- Brings water from a drone's valve to a spray bar far ahead, and carries that bar.
- Datum: the stop inside the valve's push-in port, which takes 14 mm tube, 15 mm deep, and seals with an O-ring.
- Clamps with 14.1 mm bores, each 18 mm long, are centred at 78 and 228 mm.
- The bar's tee has a 14.1 mm socket, 56 mm deep, whose floor lies at 775 mm.
- Water at 10 bar, tested at 15.
- Jets push up with as much as 16 N, acting at 871 mm.
- For transport it pulls forward out of the valve with the bar still on it, again and again.
- Volume: 50 a year.

Bending at the front clamp's edge, 237 mm from the valve's stop, sets the wall. The lever is 871 - 237 = 634 mm. A 14 x 0.8 mm tube has a section modulus of 104 mm³, so 16 N gives 98 MPa, about half the yield of annealed 316. Pressure hardly counts: 1.5 x 6.2 / 0.8 = 12 MPa at the test.

Stainless 316 stands constant wetting, and it is nearly three times as stiff as aluminium at the same size. The free length still gives about 0.6 mm a newton at the jets, so the lance is springy.

It is plain tube, cut to 775 mm and blackened. A 0.8 mm wall is too thin for a thread, and the port needs none. Both ends have a 0.3 mm chamfer, so the one at the valve doesn't cut the O-ring each time it is plugged in.

The part in build123d (millimetres):

```python
"""Lance."""

from build123d import *

BOLT_HOLE = 3.2  # drilled, for M3 screws that bear a load across their shanks
LANCE_D = 14
LANCE_WALL = 0.8
TUBE_CHAMFER = 0.3
VALVE_L = 50
PORT_DEPTH = 15
BAR_Y = -815
TEE_STOP = 30
PORT_Y = VALVE_L / 2 - PORT_DEPTH
LANCE_L = -PORT_Y - BAR_Y - TEE_STOP
BASE = (Align.CENTER, Align.CENTER, Align.MIN)


def bore(start, way, d, length, mode=Mode.SUBTRACT):
    """A round hole (or boss) in the part being built, from a point along a direction."""
    with Locations(Plane(start, z_dir=way)):
        Cylinder(d / 2, length, align=BASE, mode=mode)


def tube(d, wall, length, holes=()):
    """A length of tube up from z = 0, with cross holes given as (z, direction)."""
    with BuildPart() as part:
        with BuildSketch():
            Circle(d / 2)
            Circle(d / 2 - wall, mode=Mode.SUBTRACT)
        extrude(amount=length)
        for z, way in holes:
            bore(Vector(0, 0, z) - Vector(way) * d, way, BOLT_HOLE, 2 * d)
    return part.part


d = LANCE_D
wall = LANCE_WALL
length = LANCE_L

with BuildPart() as part:
    add(tube(d, wall, length))
    chamfer(part.edges().filter_by(GeomType.CIRCLE).group_by(SortBy.RADIUS)[-1], TUBE_CHAMFER)

result = part.part
```
